The feed chute of a granulator is a separate sheet-metal unit, and this part joins it to the front of the hopper. From the middle of the throat's lower edge, the hopper offers a flat frame reaching ±436 mm across and from -46 to 1,147 mm up, with twelve M8 threads: at 0 and ±363 mm across, heights -32 and 1,133, and at ±421 mm across, heights 34, 550 and 1,066. The chute's sheets have their inner faces at ±396 mm, its floor meets the throat at height 0 and its roof at 1,113 mm; scrap slides through, the chute with its flaps weighs about 70 kg with its centre some 200 mm in front, and 40 are built a year.

The flange has to give thin sheet a flat face to bolt up by, without an edge that catches scrap. Its opening is therefore 792 x 1,113 mm, level with the inner faces of the chute's sheets.

It is cut by laser in one piece from 10 mm S235. Four bars would need welded corners that pull out of flat. The offcut from the middle is large enough for smaller parts. The border is 34 to 46 mm wide and fills the hopper's frame, which leaves room for the chute's welds inside the screws.

Twelve 9 mm holes match the M8 threads. The load is small: 70 x 9.81 x 0.2 = 137 N·m, which pulls on the top row, 1,179 mm above the lower edge, with 137 / 1.179 = 116 N in all. The screws are there to hold the long border against the hopper all round.

The part in OpenSCAD (millimetres):

```openscad
// Chute flange, drawn lying flat: y is the height above the throat's lower edge.
// FRAME_Z, THROAT_Z and the second numbers of CHUTE_SCREWS are heights above the ground, where the throat's lower edge lies at 1652.

$fn = 96;

FRAME_T = 10;
FRAME_HALF = 436;
FRAME_Z = [1606, 2799];
CHUTE_T = 4;
THROAT_HALF = 400;
THROAT_Z = [1652, 2765];
CHUTE_SCREWS = concat(
    [for (z = [1620, 2785], x = [-363, 0, 363]) [x, z]],
    [for (x = [-421, 421], z = [1686, 2202, 2718]) [x, z]]
);
hole = 9;  // M8, ISO 273, medium

module oblong(half, zs) {
    translate([-half, zs[0]])
        square([2 * half, zs[1] - zs[0]]);
}

module frame() {
    linear_extrude(FRAME_T)
        translate([0, -THROAT_Z[0]])
            difference() {
                oblong(FRAME_HALF, FRAME_Z);
                oblong(THROAT_HALF - CHUTE_T, THROAT_Z);
                for (p = CHUTE_SCREWS)
                    translate(p)
                        circle(d = hole);
            }
}

frame();
```
